The undriven side of a robot's ankle needs an arm that turns freely on the servo case and holds the foot's cross piece. Take the ankle axis and the cross piece's end face as datum. The servo's side face lies 2 mm inside that plane; a 6 mm boss stands on it and ends 2.8 mm outside the plane, where a screw with an 8.2 mm head, 1.2 mm high, closes it. The cross piece is centred 18 mm from the axis and has a hole for a 2 mm screw between two pockets, 9.4 mm apart, each 3.85 × 2.85 mm, 2.3 mm deep and tapered 8 degrees. It is 7 mm thick, and the foot's plate lies against its underside, 21.5 mm from the axis, and runs on under this arm. Standing on one foot puts about 11 N on this arm, along its length, and a hand's push on the foot's edge up to 75 N. Make four a year, to run dry and indoors.

This arm must turn freely and still steady the ankle. I sinter it in PA12, which runs dry on the servo's plastic boss, and lay it flat in the build so the bore comes out round.

The bore is 6.3 mm, 0.3 mm over the boss. A 10 mm hub reaches 1.7 mm toward the servo, which lengthens the bearing to about 3.9 mm and still clears the case by 0.3 mm. The pressure is then 11 N / (6 mm × 3.9 mm), or 0.5 MPa, and 3 MPa under the push.

The screw's head must clamp the boss and not the arm. Its seat therefore lies 2.6 mm outside the datum plane, 0.2 mm short of the boss's end, and that is the end play. The 9.6 mm recess hides the head in the 4.2 mm thick boss.

At the foot two tapered lugs, 0.15 mm oversize, wedge into the cross piece, so the arm can't turn about its single screw.

The arm's end is not right yet. It lies 18 + 7/2 = 21.5 mm from the axis, so it has no gap to the foot's plate. Sintering can easily leave it 0.2 mm too long, and it would then ride on the plate and hold the lugs out of line with their pockets. The end face must be cut back 0.3 mm, to 21.2 mm, with the bevel left where it is.

The model, in CadQuery:

```python
"""Ankle idler arm."""

import cadquery as cq

IDLER_D, IDLER_END = 6, 2.8
CLEAR_D = 2.3
HEAD_SEAT_D = 4.2
LEAD_IN = 0.4  # of printed seats
BASE_THICK = 7
LUG_SIZE, LUG_CORNER, LUG_PITCH, LUG_LENGTH, LUG_TAPER = (4, 3), 0.9, 9.4, 1.8, 8  # a pair keeps the arm from turning about the screw between them, which wedges them home
ANKLE_ARM = 18
ARM_BOSS_D, ARM_BOSS_THICK, ARM_THICK, ARM_WAIST, ARM_EDGE = 15, 4.2, 3.6, 12.4, 1.2
ARM_HUB_D, ARM_HUB_LENGTH, ARM_SEAT, ARM_BEVEL = 10, 1.7, 2.8, 2.4
IDLER_RECESS_D = 9.6
PIVOT_PLAY, PIVOT_END_PLAY = 0.3, 0.2  # of the idler arms


def row(count, pitch):
    return [(k - (count - 1) / 2) * pitch for k in range(count)]


def lug():
    outline = cq.Sketch().rect(*LUG_SIZE).vertices().fillet(LUG_CORNER)
    return (
        cq.Workplane("XY")
        .placeSketch(outline)
        .extrude(LUG_LENGTH, taper=LUG_TAPER)
        .faces(">Z")
        .edges()
        .chamfer(0.3)
    )


length = ANKLE_ARM

end, boss, waist = -length - BASE_THICK / 2, ARM_BOSS_D / 2, ARM_WAIST / 2
edge = [(waist, 0), (waist, -length + 7), (boss, -length + 3), (boss, end + ARM_BEVEL), (boss - ARM_BEVEL, end)]

arm = (
    cq.Workplane("XY")
    .circle(boss - 0.2)
    .extrude(ARM_THICK)
    .union(
        cq.Workplane("XY")
        .polyline([(-x, y) for x, y in edge] + edge[::-1])
        .close()
        .extrude(ARM_THICK)
    )
)
arm = arm.edges("|Z").filter(lambda e: -length + 2 < e.Center().y < -1).fillet(6)
arm = arm.edges("|Z").filter(lambda e: end - 1 < e.Center().y < end + ARM_BEVEL + 0.1).fillet(2)
arm = arm.faces(">Z").edges().fillet(ARM_EDGE)

arm = arm.union(cq.Workplane("XY").circle(boss).extrude(ARM_BOSS_THICK))
arm = arm.faces(">Z").edges().fillet(ARM_EDGE)

bevel = (
    cq.Workplane("YZ")
    .polyline([(end, ARM_THICK), (end, ARM_THICK - ARM_BEVEL), (end + ARM_BEVEL, ARM_THICK)])
    .close()
    .extrude(boss, both=True)
)
arm = arm.cut(bevel)

bore = IDLER_D + PIVOT_PLAY
arm = (
    arm.union(cq.Workplane("XY").circle(ARM_HUB_D / 2).extrude(-ARM_HUB_LENGTH))
    .copyWorkplane(cq.Workplane("XY", origin=(0, 0, ARM_BOSS_THICK)))
    .cboreHole(bore, IDLER_RECESS_D, ARM_BOSS_THICK - IDLER_END + PIVOT_END_PLAY)
    .faces("<Z")
    .edges(cq.selectors.RadiusNthSelector(0))
    .chamfer(LEAD_IN)
    .copyWorkplane(cq.Workplane("XY", origin=(0, -length, ARM_THICK)))
    .cboreHole(CLEAR_D, HEAD_SEAT_D, ARM_THICK - ARM_SEAT)
)

for x in row(2, LUG_PITCH):
    arm = arm.union(lug().rotate((0, 0, 0), (0, 1, 0), 180).translate((x, -length, 0)))

result = arm
```
